The short middle link of a robot finger has a bracket as its skeleton; this piece is its skin. Datum: the middle joint's axis (x), z toward the tip, pads toward -y.

- Bracket: a bar 17 mm wide, from z = 11.1 to 15.2. M1.6 threads at (0.55, -8.7, 8) from the front, (0.55, 11.4, 8.7) from the back and (8.5, ±4.6, 13.15) from the right.
- It turns 0 to 90° round the first link's drum, of 10.8 mm radius, whose ears end at x = ±9.1. In front, beside the drum, the first link has a notch 4.4 mm wide at x = 0.55.
- A separate cheek with a bearing journal closes the left side, x below -8.5 and y below 7.7.
- The fingertip's bracket, 16.4 × 8.2 mm, is already mounted when this piece goes on along z.
- The fingertip's cheeks, of 6.5 mm radius, turn at z = 25.
- 100 a year; tools knock against it.

It has to slide over a mounted fingertip bracket and then turn closely round a drum. I mill it from 7075-T6, since the wall beside the drum's ear is only 0.8 mm thick: outside at x = 10, inside at 9.2, 0.1 from the ear.

Beyond the drum the opening narrows to 17.04 mm, which fits the bracket's bar with 0.02 mm a side and still lets the tip's bracket through. The inner step lies 11 mm from the axis, 0.2 clear of the drum.

In front, a lug 3.9 mm wide and 1.2 thick runs through the notch beside the drum to the front screw. With the screws at the back and on the right, the skin is held from three sides. The left side is cut away for the cheek, whose journal has to enter sideways.

The back is arched and reaches 4.2 mm below the axis, so it covers the joint from behind. The far end is cut round, 0.3 mm clear of the fingertip's cheeks.

The model, in CadQuery:

```python
"""Middle housing."""

import cadquery as cq

HUB_FROM = 6.9
LINK_W = 20
LINK_IN = 7.6
BARREL_R = 10.8
MIDDLE_L, CHEEK_R, CHEEK_X, FORK_X = 25, 10.3, 9.2, 8.5
MIDDLE_ROWS = [(-11, 12.8), (24, 10.1)]  # z, back edge of the side
MIDDLE_FRONT, MIDDLE_CROWNS, MIDDLE_IN = -9.4, (1.6, 2.6), (-8.7, 11.4)
MIDDLE_BACK, EAR_ROOM = 13.8, (BARREL_R + 0.2, 8.5)  # the room's round corners begin beyond the drum's rim
ARM_X, ARM_T = HUB_FROM - LINK_IN, 2.5
BAR_Z = 11.1
BAR_T = 4.1
CHEEK_SEAM = 7.7
TIP_CHEEK_R = 6.5
CLEARANCE = 1.8  # M1.6
HEAD, RIM = 3, 0.1
ARM_MID = ARM_X + ARM_T / 2
LUG_GRIP = 1.2
ABOVE = 0.9  # the countersinks begin this far out of the work


def block(x0, x1, y0, y1, z0, z1):
    return cq.Workplane("XY").box(x1 - x0, y1 - y0, z1 - z0, centered=False).translate((x0, y0, z0))


def crowned(z, half, front, back, crowns, r):
    """A link's section at z: flat sides, front and back arched by `crowns`, and the arches' corners rounded."""
    wire = (
        cq.Workplane("XY", origin=(0, 0, z))
        .moveTo(-half, front)
        .threePointArc((0, front - crowns[0]), (half, front))
        .lineTo(half, back)
        .threePointArc((0, back + crowns[1]), (-half, back))
        .close()
        .val()
    )
    face = cq.Face.makeFromWires(wire)
    return face.fillet2D(r, face.Vertices()).outerWire()


def clear_for(body, plane, origin, grip, points=((0, 0),)):
    """Clearance holes, countersunk for the screws' heads."""
    return (
        body.copyWorkplane(cq.Workplane(plane, origin=origin))
        .pushPoints(list(points))
        .cskHole(CLEARANCE, HEAD + 2 * (RIM + ABOVE), 90, depth=ABOVE + grip + 0.05)
    )


def middle_shell():
    """The middle link's housing and its cheek as one."""
    step = EAR_ROOM[0]
    sections = [crowned(z, LINK_W / 2, MIDDLE_FRONT, back, MIDDLE_CROWNS, 1.2) for z, back in MIDDLE_ROWS]
    side = cq.Workplane("YZ", origin=(-LINK_W, 0, 0))
    profile = (
        side.polyline([(-12, 0), (0, 0), (0, -4.2), (17, -4.2), (17, 23), (0, 23), (-4.2, 19.5), (-6.2, 15.7), (-8.8, 15.7), (-12, 12)])
        .close()
        .extrude(2 * LINK_W)
        .union(cq.Workplane("YZ", origin=(-LINK_W, 0, 0)).circle(CHEEK_R).extrude(2 * LINK_W))
        .cut(cq.Workplane("YZ", origin=(-LINK_W, 0, 0)).center(0, MIDDLE_L).circle(TIP_CHEEK_R + 0.3).extrude(2 * LINK_W))
    )
    housing = cq.Workplane(obj=cq.Solid.makeLoft(sections, True)).intersect(profile)

    housing = housing.cut(
        block(-CHEEK_X, CHEEK_X, -LINK_W, MIDDLE_IN[1], step - MIDDLE_L, step).edges("|Z").fillet(2.6)
    )
    housing = housing.cut(
        block(-CHEEK_X, CHEEK_X, step - MIDDLE_L, step, -MIDDLE_L, EAR_ROOM[1]).edges("|Y").fillet(2.6)
    )
    housing = housing.cut(
        block(-FORK_X - 0.02, FORK_X + 0.02, MIDDLE_IN[0], 9.3, step, step + MIDDLE_L).edges("|Z").fillet(1.6)
    )
    # the lug
    housing = housing.union(
        block(ARM_MID - 1.95, ARM_MID + 1.95, MIDDLE_IN[0] - LUG_GRIP, MIDDLE_IN[0], 5.8, step + 1).edges("|Y").fillet(0.8)
    )

    housing = clear_for(housing, "XZ", (ARM_MID, MIDDLE_IN[0] - LUG_GRIP - ABOVE, 8), LUG_GRIP)
    housing = clear_for(housing, "ZX", (ARM_MID, MIDDLE_BACK + ABOVE, 8.7), MIDDLE_BACK - MIDDLE_IN[1])
    return clear_for(
        housing, "YZ", (LINK_W / 2 + ABOVE, 0, BAR_Z + BAR_T / 2), LINK_W / 2 - FORK_X, [(-4.6, 0), (4.6, 0)]
    )


def make_middle_housing():
    return (
        middle_shell()
        .cut(block(-LINK_W, -FORK_X, -LINK_W, CHEEK_SEAM, -MIDDLE_L, MIDDLE_L))
        .cut(block(-LINK_W, 2 - FORK_X, MIDDLE_IN[0], 0, -MIDDLE_L, MIDDLE_L))
    )


result = make_middle_housing()
```
